This flange sits under the root of a boom and lets the boom be unbolted from its swing spindle. The datum is the swing axis, with x out along the boom.

Above it lies the boom, a steel box 152 mm wide with a flat underside, which starts 85 mm behind the axis. Below it is the spindle's own flange, 360 mm round. Eight M16 screws come up through that one on a 304 mm circle, the first at 22.5 degrees from x, and stand 22 mm above the joint. An 85 mm pilot on the axis stands 4 mm above it.

The joint carries 5.5 kN m, mostly tipping the boom's outer end down, and the load comes and goes with every lift. The boom must end up square to the swing axis. Yearly need: 20.

Two of the eight screws come up under the boom itself, where no nut could be reached, so all eight holes are tapped M16 in the flange. That asks for at least 22 mm of thickness. I take 25 mm S235 plate, laser cut to a 360 mm disc to match the flange below, and weld it to the boom. Facing the underside by 2 mm after welding makes it square and leaves 23 mm. Holes are drilled and tapped last, and the two under the boom run on through its floor, so that the tap cuts full thread as far as the screws reach.

The tail screws work hardest, at about 8.4 kN each. They pull 55 mm behind the end of the boom, which holds only 152 mm of the plate's width: 16.7 kN × 55 mm over 13,400 mm³ is 69 MPa, under a third of the plate's yield. As the load comes and goes, the weld across the boom's end sets the limit: the plate at its toe bears a swing of about 50 MPa two million times, so 69 MPa about 760,000 times, or 15 years at 200 lifts a day and 250 days a year. The true swing is smaller, for the boom's own weight never leaves the joint.

The center hole is 85.4 mm, so the pilot locates the boom before any screw goes in. Each tapped hole has 28 mm from its center to the rim.

CAD program (FreeCAD, mm):

```python
"""Boom flange."""

import math

import FreeCAD as App
import Part
from FreeCAD import Vector

PLAY = 0.4  # round a spigot in a cut hole
FACING = 2  # milled off the underside after welding, square to the swing axis
SWING_PILOT = 85
FLANGE_D, FLANGE_T, FLANGE_PCD, FLANGE_BOLTS = 360, 25 - FACING, 304, 8


def polar(r, angle, about=(0, 0)):
    return about[0] + r * math.cos(math.radians(angle)), about[1] + r * math.sin(math.radians(angle))


FLANGE_HOLES = [polar(FLANGE_PCD / 2, (k + 0.5) * 360 / FLANGE_BOLTS) for k in range(FLANGE_BOLTS)]


def holes(d, spots):
    """Through holes, square to a flat piece."""
    return [Part.makeCylinder(d / 2, FLANGE_T + 2, Vector(x, y, -1)) for x, y in spots]


def make_boom_flange():
    flange = Part.makeCylinder(FLANGE_D / 2, FLANGE_T)
    flange = flange.cut(holes(SWING_PILOT + PLAY, [(0, 0)]))
    flange = flange.cut(holes(16, FLANGE_HOLES))  # tapped M16
    return flange


result = make_boom_flange()
Part.show(result)
```
